- Turning platform of a welding robot: joins the waist gearbox to the turret and holds the gears' grease.
- Datum: waist axis and the turret's seating plane; x forward, angles anticlockwise from x.
- Gearbox output: Ø160, face 35 mm below; nine M10 threads on Ø140, in threes 20° apart about 75°, 195° and 315°. Its Ø62 shaft rises through the middle. It has Ø8 grease ways at radius 42, 135°, and at radius 60, 15°; the second goes on up into the turret.
- Gears: Ø99 on the axis and Ø51 at 72 mm, 135°; both within 20 mm below.
- Turret: farthest corner at 211 mm; Ø8 pins at (−128,35) and (62,64); M10 screws at (−155,−25), (−155,35), (−135,88), (−100,−25), (20,92), (60,88), (68,28), (68,−8).
- Fixed below: base rim 21 mm down, from radius 122 to 152, with a Ø6 hole for the zero pin at (0,143); gearbox screw heads 37 mm down, from radius 94 to 110; gearbox case 40 mm down.
- End stop: fixed Ø30 sleeve at radius 178, at 180° with the waist at zero, top 22.5 mm down, its pin 20. The waist turns 170° each way. A crash puts 25 kN on it; its bent pin must come out upward.
- Drive peak 660 N m.
- Lifting: the 160 kg robot hangs on three M12 eyebolts, one of them on the turret's shoulder.
- 400 a year.

The platform needs a flat top and an underside with several depths, so I cast it in iron in sand and machine the seats.

Ø430 carries the turret's farthest corner at 211 mm. The plate is 18 mm thick, which leaves 2 mm over the stop pin. A hub reaches down to the gearbox. Its nine screws sit in Ø18 counterbores 15 mm deep, below the turret. At 33 kN each they hold 9 × 33,000 × 0.15 × 0.07 = 3,100 N m by friction, against 660.

The gear pockets are 23 mm deep. The small gear's pocket runs past the hub, so a boss below it keeps a 7 mm floor and the grease in.

The stop lug is 48 mm radially, 28 mm wide and 20 mm deep. With 25 kN at its tip the root sees 25,000 × 20 / (48 × 28² / 6) = 80 MPa. A Ø48 hatch at radius 178 can be turned over the bent pin. Two M12 threads take eyebolts. Both lie behind the waist axis, so the robot tips forward if it is lifted without the third, on the turret's shoulder.

The part in CadQuery (millimetres):

```python
"""Disc. z is measured up from the floor; the turret's seating plane, the brief's datum, is at z = 215."""

import math
import cadquery as cq

STOCK = 2.5
DRAFT = 1.5
LEAD_IN = 0.5
ZERO_PIN = 6


def polar(r, angle, about=(0, 0)):
    return (about[0] + r * math.cos(math.radians(angle)), about[1] + r * math.sin(math.radians(angle)))


def groups(pcd, start, spread, about=(0, 0)):
    """The three groups of screws between a cycloidal reducer's crankshafts."""
    return [polar(pcd / 2, start + 120 * k + s, about) for k in range(3) for s in spread]


def slope(length, angle=DRAFT):
    return abs(length) * math.tan(math.radians(angle))


def turned(profile):
    """Revolves (radius, level) corners about the z axis."""
    return cq.Workplane("XZ").polyline(profile).close().revolve(360, (0, 0), (0, 1))


def blind(d, depth, pilot, pilot_depth):
    """A blind tapped or reamed hole with its pilot, down from the origin."""
    r, core = d / 2, pilot / 2
    tip = pilot_depth + core * math.tan(math.radians(20))
    return turned([(0, 0), (r, 0), (r, -depth), (core, -depth), (core, -pilot_depth), (0, -tip)])


RV_OUT, RV_BORE = 160, 62
RV_OUT_HOLES = groups(140, 75, (-20, 0, 20))
GREASE_WAY = 8
DECK_Z = 150
WAIST_OUT_Z = DECK_Z + 30
BUFFER_R = 178
WAIST_ZERO = [(0, 143)]
DISC_R, DISC_TOP, DISC_T, DISC_HUB_R = 215, 215, 18, 88
GEAR_M = 1.5
PINION_TEETH = 32
WHEEL_TEETH = 64
GEAR_Z = 196
WAIST_MOTOR_ANGLE = 135
WAIST_MOTOR_AT = polar(GEAR_M * (PINION_TEETH + WHEEL_TEETH) / 2, WAIST_MOTOR_ANGLE)
CASE_FLOOR, CASE_WALL, PINION_ROOM = GEAR_Z - 4, 7, GEAR_M * PINION_TEETH + 9  # a boss under the disc closes the pinion's side of the gear case
HATCH_AT, HATCH_D = polar(BUFFER_R, 70), 48  # turned over the stop pin, it lets the bent pin out with its sleeve
TURRET_SCREWS = [(-155, -25), (-155, 35), (-135, 88), (-100, -25), (20, 92), (60, 88), (68, 28), (68, -8)]
TURRET_DOWELS = [(-128, 35), (62, 64)]
LUG_X, LUG_L, LUG_W, LUG_R = BUFFER_R + 5, 48, 28, 4  # meets the waist's buffer
LIFTING_HOLES = [(-177, -92), (-128, 150)]  # with the one on the shoulder, for three DIN 580 M12 eyebolts round the centre of mass, each with room to turn
WAIST_DOWN_WAY, WAIST_OUTLET = polar(42, 135), polar(60, 15)

under, hub = DISC_TOP - DISC_T, WAIST_OUT_Z - 3
floor, boss_r = CASE_FLOOR - CASE_WALL, PINION_ROOM / 2 + CASE_WALL

# The disc and its hub, skimmed flat on both sides
disc = (
    turned([
        (0, hub - STOCK),
        (DISC_HUB_R - 1, hub - STOCK),
        (DISC_HUB_R, under),
        (DISC_R - slope(DISC_T), under),
        (DISC_R, DISC_TOP + STOCK),
        (0, DISC_TOP + STOCK),
    ])
    .edges(cq.selectors.RadiusNthSelector(1)).fillet(6)
    .edges(cq.selectors.RadiusNthSelector(-2)).fillet(2)
    .intersect(cq.Workplane("XY", origin=(0, 0, hub)).rect(900, 900).extrude(DISC_TOP - hub))
)

# The reducer's seat, an H7 bore with a lead-in
disc = (
    disc.faces("<Z").workplane().hole(RV_OUT, 3)
    .faces("<Z").edges(cq.selectors.RadiusNthSelector(0)).chamfer(LEAD_IN)
)

# The lug narrows downward
draw = slope(21, 3)
lug_root = cq.Sketch().rect(LUG_L, LUG_W).vertices().fillet(LUG_R).reset()
lug_end = cq.Sketch().rect(LUG_L - 2 * draw, LUG_W - 2 * draw).vertices().fillet(LUG_R - draw).reset()
lug = (
    cq.Workplane("XY")
    .placeSketch(
        lug_end.moved(cq.Location(cq.Vector(LUG_X, 0, under - 20))),
        lug_root.moved(cq.Location(cq.Vector(LUG_X, 0, under + 1))),
    )
    .loft(ruled=True)
)

boss = (
    turned([(0, floor), (boss_r, floor), (boss_r + slope(under - floor, 3), under + 1), (0, under + 1)])
    .faces("<Z").edges().fillet(3)
    .translate((*WAIST_MOTOR_AT, 0))
)

disc = disc.union(lug).union(boss)

# Gear case, hatch and through holes, from the top
disc = (
    disc.copyWorkplane(cq.Workplane("XY", origin=(0, 0, DISC_TOP)))
    .pushPoints([(0, 0)]).hole(GEAR_M * WHEEL_TEETH + 9, DISC_TOP - CASE_FLOOR)
    .pushPoints([WAIST_MOTOR_AT]).hole(PINION_ROOM, DISC_TOP - CASE_FLOOR)
    .pushPoints([(0, 0)]).hole(RV_BORE + 4)
    .pushPoints([HATCH_AT]).hole(HATCH_D)
    .pushPoints(RV_OUT_HOLES).cboreHole(11, 18, 15)
    .pushPoints(TURRET_SCREWS[:6]).hole(10)
    .pushPoints([WAIST_DOWN_WAY, WAIST_OUTLET]).hole(GREASE_WAY)
    .pushPoints(LIFTING_HOLES).hole(12)
    .pushPoints(WAIST_ZERO).hole(ZERO_PIN)
)

# Blind M10 threads and dowel holes
for x, y in TURRET_SCREWS[6:]:
    disc = disc.cut(blind(10, DISC_T + 2, 8.5, DISC_T + 2 + 3 * 1.5).translate((x, y, DISC_TOP)))
for x, y in TURRET_DOWELS:
    disc = disc.cut(blind(8, 10, 7.8, 11).translate((x, y, DISC_TOP)))

# M8 in the rim: plugged, until a limit switch's dog is fitted
rim_thread = (
    blind(8, 12, 6.8, 12 + 3 * 1.25)
    .rotate((0, 0, 0), (0, 1, 0), 90)
    .translate((DISC_R, 0, DISC_TOP - DISC_T / 2))
)

result = disc.cut(rim_thread)
```
